- Keeps dust and splashes (IP54) out of the gap between two robot links that turn against each other.
- Datum: the rim face of the first link. The second rim faces it 10 mm away, give or take 0.45 mm. Both rims are at least 116 mm across.
- Between them lies a plastic sliding ring, 112.6 mm across and 9.2 mm wide, on which the seal sits.
- The links turn at up to 150°/s, which is 0.15 m/s at the rim, and up to 175° each way.
- The seal must move clear of the gap and go back by hand when the joint is serviced, without parting the links.
- Grease is allowed; 0 to 45 °C.
- Yearly need: 3,000.

A closed band that stretches over the link needs no joint or clip, so it is moulded in NBR of about 50 Shore A. Its bore is moulded 1% under the sliding ring's size, and its own tension holds it.

The body is 5.6 mm wide and stays 2.2 mm clear of each rim. Only two thin lips touch. They lean inward from the 117.2 mm outside and taper from 1 mm to a 0.4 mm tip, so they bend easily and drag little.

Unbent, the tips stand 11 mm apart in a 10 mm gap, so each lip is bent by 0.5 mm. The gap can grow by 0.45 mm and the rubber may vary by 0.2 mm; together that is 0.65 mm of the 1 mm available, and both lips still touch. Once the band is stretched, the tips bear at least 0.4 mm inside the rims' edges.

The part in build123d (millimetres):

```python
"""Large sealing band. Two greased lips of 50 Shore A lean inward and bend against the rims: together by 1, where gap and rubber vary by 0.65 at most."""

from build123d import *

SLIDING_RING = 0.8
BAND_PROUD = 0.6
BAND_STRETCH = 0.01  # the band's bore and lips are moulded under size
BAND_BODY, BAND_HEEL = 2.2, 0.8  # from each rim to the band's body, and to the knee of its lip
BAND_LIP, BAND_CREST = 1, 0.3  # a lip's thickness at its root, and the bevel across its tip, so much in radius and in height
BAND_TIP, BAND_SQUEEZE = 0.4, 0.5  # the tip lies so far inside the rim's edge, and the rim bends it by so much


class LARGE:
    """Base, shoulder and elbow."""
    name = "Large"
    # Rated: the motor's 1.6 N m through the gear at 75%. The gear allows a mean of 140 N m; its nominal life is stated at 87.
    rated, peak, speed = 120, 207, 150
    # skin
    r, barrel_r, blend = 58, 59, 5
    front, seam, port, rim, top = -61, -71, 69.5, 45, 81
    arch_top, arch_foot, arch_half = -26, -62, 55.5
    cap_wall, crown, bead_r, bead, facet = 3, 7, 60.3, 8, 0
    post_r, post, post_angles = 45, 50, (45, 135, 225, 315)
    # coupling
    m, recess, recess_r, bolt_r, bolt, twist, keyhole, disc_rim = 4, 6, 55.5, 50, 16, 9, 8.6, 8.5
    hub_ring, mid_ring, boss_r, pocket_draft, locator, locator_length = 17, 40, 3.5, 1, 2.5, 6
    face, floor = seam - recess, port - recess
    # strain wave gear, size 25
    gear_r, gear_screw_r, gear_angles, gear_screw = 55, 51, range(15, 360, 30), 35
    spline_r, spline_screw_r, spline_screws, spline_screw = 42.5, 38.5, 16, 25
    spline, race, brim, gear_back, web = -67, -57, -36, -33, -29
    race_r, cup_r = 44.5, 31.3
    cord, spline_ring, brim_ring = 1.5, 65, 92  # O-rings: cord and bores
    cam_back, cam_m, cam_screw, cam_screw_r, cam_screws, cam_r = -55, 3, 12, 17.5, 6, 22.6
    # motor and shaft
    stator_r, gap_r, stack, coil, slots = 42.5, 26, (-22, 8), 6, 18
    pilot_r, shaft_flange_r, shaft_flange, shaft_bore = 13, 21, 8, 19
    seal, front_bearing, rear_bearing = (35, 45, 4), (30, 42, 7), (25, 37, 7)
    tube_seal, tail_bearing, tail_flange = (15, 21, 3), (15, 21, 4), 23
    nose_r, wall = 27, 3
    bearing_hub_r, bearing_hub = 24, 4.5
    retainer, retainer_groove = (3.3, 1.7), (44.5, 1.85)  # the ring's wall and thickness; DIN 472 groove for a 42 bore
    carrier_r, carrier_front, seat, deck, flat = 54.5, 15, 18, 25, 45.5
    # brake, encoders and board
    brake_hub_r, set_screw, neck, star_root, star_r, pin_r = 18, 10, 30, 20, 31.5, 33.5
    nut_thread, nut_r = 28, 24
    disc, disc_free, disc_fitted, discs, shim = (46.5, 30.5, 0.6), 1.5, 0.8, 3, 0.5
    code_r, spacer_r, lead_r, board_r = 25, 46, 34.5, 52
    spacer_angles, lead_angle, service_angle = (32, 165, 243, 328), 185, 149
    # wire tube
    tube, hub_r, hub_flange, hub_m, hub_screw, hub_screw_r = tail_bearing[0], 21, 2.2, 3, 6, 16


def section(*corners):
    """Half section of a turned piece: corners (r, z), or (r, z, chamfer)."""
    points = []
    for before, (r, z, *cut), after in zip(corners[-1:] + corners[:-1], corners, corners[1:] + corners[:1]):
        here = Vector(r, z)
        points += [here + (Vector(*other[:2]) - here).normalized() * cut[0] for other in (before, after)] if cut else [here]
    with BuildSketch(Plane.XZ) as sketch:
        with BuildLine():
            Polyline(*points, close=True)
        make_face()
    return sketch.sketch


def screw_gap(s):
    return s.front - s.seam


s = LARGE

seat, outer = s.recess_r + SLIDING_RING, s.r + BAND_PROUD
stretch = seat * BAND_STRETCH
tip = s.r - BAND_TIP - stretch
edge = [(seat - stretch, BAND_BODY), (outer - BAND_LIP, BAND_BODY), (outer - BAND_LIP, BAND_HEEL + BAND_LIP / 2),
        (tip - BAND_CREST, BAND_CREST - BAND_SQUEEZE), (tip, -BAND_SQUEEZE), (outer, BAND_HEEL)]
with BuildPart() as band:
    revolve(section(*edge, *[(r, screw_gap(s) - z) for r, z in edge[::-1]]), Axis.Z)

result = band.part
```
